Two latches hold the lid on a vacuum robot's dust canister, and each turns on a pin, so we need 200 a year. The latch is 26 mm wide with a 3.2 mm hole. It sits in a 27 mm gap between two nylon cheeks, each 7.5 mm thick, with holes reamed to 2.95 mm right through both, 42 mm over the outer faces. The pin goes in from one side by hand press and has to stay put without sticking out. Each latch pulls with up to 30 N, from the lid's seal and from the full canister when it is lifted by the lid. Dust and a damp cloth reach it.

I take bright 303 stainless bar, 3 mm across, and saw it to 42 mm, so both ends finish flush with the cheeks. It won't rust under a damp cloth, and the bar's own surface is good enough to turn on, so only the ends are worked.

The fit does the fastening. At 3.0 mm the pin is 0.05 mm over the cheeks' holes and presses in, while the latch keeps 0.2 mm of play. Nylon creeps, though, and a smooth pin held by 0.05 mm alone could work loose and wander out. So one end has a straight knurl that bites in the near cheek: 19 teeth about 0.5 mm apart, 3.1 mm over their tips, which is 0.15 mm over the hole. It reaches 5 mm in from the end and stops 2.5 mm short of the latch's gap. The plain end goes in first and has a chamfer 0.6 mm long to find the far hole; the other end's chamfer is 0.3.

Spread over the 27 mm gap, 30 N bends the pin with 30 × 27 / 8 = 101 N mm, which is 38 MPa. The steel stands several times that.

The part in CadQuery (millimetres):

```python
"""Latch pin."""

import math
import cadquery as cq

GRIP_W = 38

LATCH_PIN_L = GRIP_W + 4
KNURL_D, KNURL_END, KNURL_TEETH = 3.1, 5, 19  # over its teeth; it ends 2.5 short of the latch's gap


def knurled_pin(length):
    """The bar's outline. It goes in plain end first; the knurl, at the end z = 0, bites in the near cheek."""
    return [(1.2, 0), (1.5, 0.3), (1.5, length - 0.6), (1.2, length)]


def knurl(tip, root, teeth):
    """The corners of a straight knurl's section, between two radii."""
    return [(r * math.cos(math.pi * k / teeth), r * math.sin(math.pi * k / teeth)) for k, r in enumerate([root, tip] * teeth)]


LATCH_PIN = knurled_pin(LATCH_PIN_L)

pin = (
    cq.Workplane("XZ")
    .polyline([(0, 0), *LATCH_PIN, (0, LATCH_PIN_L)])
    .close()
    .revolve(360, (0, 0, 0), (0, 1, 0))
)

# the teeth start behind the chamfer, and their tips stand 0.05 out of the bar
teeth = (
    cq.Workplane("XY")
    .workplane(offset=0.35)
    .polyline(knurl(KNURL_D / 2, KNURL_D / 2 - 0.1, KNURL_TEETH))
    .close()
    .extrude(KNURL_END - 0.35)
)

result = pin.union(teeth)
```
